Design the link between a leg's top end and the ball on which a test platform rests. Measure from the leg's end face, which is 20 mm across and has an M10 hole threaded 16 mm deep. The ball, 40 mm in diameter, has its centre 36 mm above that face. A flat on its underside, 18.5 mm from the centre and 15 mm across, holds another M10 hole, 16 mm deep.

The ball sits in a socket with a V-shaped opening. At full tilt the opening's wall runs parallel to your part's axis, 7.4 mm from it, and ends 27 mm from the ball's centre. Pull reaches 1,200 N and push 390 N. The greased ball turns with a friction of about 0.1. The part must be tightened with an open spanner from the side. Yearly need: six.

The socket's wall decides the shape. Between the ball and the wall's end, nothing may be thicker than 14.8 mm, so I make the neck 11 mm and widen it to 14 mm only where it meets the ball's flat. Past the wall it flares to a 20 mm collar that covers the leg's end face. Two flats, 17 mm apart, take the spanner.

Both ends carry M10 threads 14 mm long, with a relief at the shoulder so that the faces seat. The relief, about 8 mm across, is the weakest section: 1,200 / 50 = 24 MPa from the pull, and 1,200 x 0.1 x 20 = 2.4 N m of friction adds about 50 MPa in bending. Tempered 42CrMo4 carries that easily and stands firm tightening. The part is turned from bar, the flats are milled, and paint protects it from rust.

The model, in build123d:

```python
"""Ball stud."""

import math
from build123d import *

LEG_LENGTH = 645.5
M10 = (10, 1.5)
EDGE = 0.5  # lead-in and edge break
Z_UPPER_CUP = 592.5  # closed end of the spring's cup, under the leg's end face; like LEG_LENGTH, from the centre of the leg's lower joint
ARM_T = 6
NUT_T = 10
BALL_FLAT = 18.5
NECK_D, NECK_TOP_D, COLLAR_D, COLLAR_T, COLLAR_AF, STUD_THREAD = 11, 14, 20, 5, 17, 14
Z_BALL_STUD = Z_UPPER_CUP + ARM_T + NUT_T + 1
NECK_LENGTH = LEG_LENGTH - BALL_FLAT - Z_BALL_STUD


def half_section(outline):
    """The sketch of a turned shape from its (radius, z) outline, closed along the axis."""
    ends = [(0, z) for r, z in (outline[-1], outline[0]) if r]
    with BuildSketch(Plane.XZ) as section:
        with BuildLine():
            Polyline(*outline, *ends, close=True)
        make_face()
    return section.sketch


def stud(thread, root, tip, relief=2.5):
    """Outline of a threaded stud from its shoulder to its tip, with a relief and a lead chamfer."""
    d, pitch = thread
    way, core = math.copysign(1, tip - root), round(d / 2 - 0.7 * pitch, 1)
    lead = d / 2 - core
    return [(core, root), (core, root + way * relief), (d / 2, root + way * (relief + lead)), (d / 2, tip - way * lead), (core, tip)]


BALL_STUD_OUTLINE = [
    *stud(M10, 0, -STUD_THREAD)[::-1], (COLLAR_D / 2 - EDGE, 0), (COLLAR_D / 2, EDGE), (COLLAR_D / 2, COLLAR_T),
    (NECK_D / 2, COLLAR_T + 5), (NECK_D / 2, NECK_LENGTH - 4), (NECK_TOP_D / 2, NECK_LENGTH - 1), (NECK_TOP_D / 2, NECK_LENGTH),
    *stud(M10, NECK_LENGTH, NECK_LENGTH + STUD_THREAD),
]

with BuildPart() as ball_stud:
    revolve(half_section(BALL_STUD_OUTLINE), Axis.Z)
    Box(2 * COLLAR_D, COLLAR_AF, LEG_LENGTH, mode=Mode.INTERSECT)  # spanner flats

result = ball_stud.part
```
